This is the upright axle of a fork joint in a TV mount. The fork has two 3 mm steel ears with reamed 8 mm holes, 38.6 mm over their outer faces. Between them an arm turns on a bush of 8 mm bore and 30 mm length. The axle goes in from above and must not turn in the upper ear. A bought M5 x 12 screw with a flat head enters its foot from below, bears on the lower ear and pulls the fork shut by 0.24 mm, with up to 2.6 kN; paint takes the other 0.16 mm of the fork's play. Each ear also loads the axle sideways with up to 750 N. The top is in view in a living room. Three per mount make 300,000 a year.

A headed pin with a knurl needs no second spanner: the upper ear holds it while the screw is turned. Cold heading in C10C steel suits the quantity, and zinc plating the visible head.

The knurl is 8.08 mm in diameter and grips the 8 mm hole over the upper ear's thickness. Below it the shank is 7.92 mm and runs freely in the bush. The head is 16 mm across and only 1.5 mm high.

The shank is 37.6 mm long, 1 mm short of the fork's outside. The screw therefore seats on the ear, never on the pin, and still has 11 mm of thread. The foot is drilled 17 mm deep and tapped for 14 mm. Round the thread about 29.6 mm² remains, so 2.6 kN gives 88 MPa. Sideways, 750 N about 8 mm from the middle of the bush's pressure adds 146 MPa; cold-headed C10C yields at about 300 MPa.

The part in FreeCAD (millimetres):

```python
"""Pivot pin."""

from math import radians, tan

import FreeCAD as App
import Part
from FreeCAD import Vector

THICK = 3
CLAMP_PLAY = 0.4  # in the fork: its paint takes 0.16, and the screw draws the rest shut
TUBE_H = 30
PIVOT_HOLE = 8
CAP_WALL = 1.1
CAP_H = TUBE_H + 2 * CAP_WALL
FORK_GAP = CAP_H + CLAMP_PLAY
PIVOT_GRIP = FORK_GAP + 2 * THICK
PIN_HEAD_D, HEAD_H, HEAD_EDGE = 16, 1.5, 0.7
PIN_D, KNURL_D, LEAD_IN = PIVOT_HOLE - 0.08, PIVOT_HOLE + 0.08, 0.4
PIN_L = PIVOT_GRIP - 1  # ends inside the lower ear, so that the screw never seats on it
PIN_TAP, PIN_DRILL = 14, 17
SCREW_D = 5
M5_PITCH = 0.8

head = Part.makeCylinder(PIN_HEAD_D / 2, HEAD_H)
head = head.makeFillet(HEAD_EDGE, [e for e in head.Edges if e.BoundBox.ZMin > HEAD_H - 0.01])
knurl = Part.makeCylinder(KNURL_D / 2, THICK - LEAD_IN, Vector(0, 0, LEAD_IN - THICK))
knurl_end = Part.makeCone(PIN_D / 2, KNURL_D / 2, LEAD_IN, Vector(0, 0, -THICK))
shank = Part.makeCylinder(PIN_D / 2, PIN_L - LEAD_IN - THICK, Vector(0, 0, LEAD_IN - PIN_L))
tip = Part.makeCone(PIN_D / 2 - LEAD_IN, PIN_D / 2, LEAD_IN, Vector(0, 0, -PIN_L))

thread, core = SCREW_D / 2, (SCREW_D - M5_PITCH) / 2
tapped_hole = Part.makeCylinder(thread, PIN_TAP, Vector(0, 0, -PIN_L)).multiFuse([
    Part.makeCylinder(core, PIN_DRILL - PIN_TAP, Vector(0, 0, PIN_TAP - PIN_L)),
    Part.makeCone(core, 0, core / tan(radians(59)), Vector(0, 0, PIN_DRILL - PIN_L)),
])
pin = head.multiFuse([knurl, knurl_end, shank, tip]).cut(tapped_hole).removeSplitter()

result = pin
Part.show(result)
```
